- Half of a low shroud that hides the four posts under a vehicle's roller deck. Datum: the top of the sheet-metal pan on which it stands, at the middle of the four posts.
- Posts: at ±165 mm lengthwise and ±90 mm across, 36 mm wide with their shims.
- On each pair of posts lies a plate, 50 mm lengthwise and 240 mm across, with 20 mm corners. Its underside is 19.6 mm above the pan, and it comes down from above with the deck.
- Cables cross outward above the shroud and hang down to 27.5 mm above the pan.
- No load but a careless hand or broom.
- It is seen from the side, below the deck's edge.
- 240 halves a year.

It has to hide the posts without touching anything that comes down with the deck. I make it 22 mm high: the rim overlaps the plates' undersides by 2.4 mm, so posts and shims are hidden, and stays 5.5 mm under the cables.

The whole shroud is 392 × 260 mm outside. That leaves 4.5 mm beyond the plates lengthwise and 8.5 mm across. The corners have an outer radius of 35 mm, and clear the plates' own corners by about 3 mm; a much larger radius would touch them.

A closed ring can't be folded from one strip on a press brake, since the last bend has no way out. So it is two equal U-shaped halves, which meet on the centre line with a 0.5 mm seam. Each is a laser-cut strip of S235, 1.52 mm thick, with two bends. Steel can be stitched to the pan by welding and painted with it.

CAD program (FreeCAD, mm):

```python
"""Pedestal half."""

import FreeCAD as App
import Part
from FreeCAD import Vector

THIN = 1.52
SEAM = 0.5
PAN_TOP = 196
PEDESTAL, PEDESTAL_R, PEDESTAL_TOP = (392, 260), 35, 218  # its top lies under the deck's tubes and cables

x, y = PEDESTAL[0] / 2, PEDESTAL[1] / 2
height = PEDESTAL_TOP - PAN_TOP


def block(inset):
    """Half of the pedestal as a solid block, inset from its outer faces and rounded at the two far corners."""
    box = Part.makeBox(2 * (x - inset), y - inset - SEAM / 2, height, Vector(-x + inset, SEAM / 2, 0))
    corners = [
        e for e in box.Edges
        if abs(e.CenterOfMass.z - height / 2) < 0.01 and abs(e.CenterOfMass.y - (y - inset)) < 0.01
    ]
    return box.makeFillet(PEDESTAL_R - inset, corners)


half = block(0).cut(block(THIN))

result = half
Part.show(result)
```
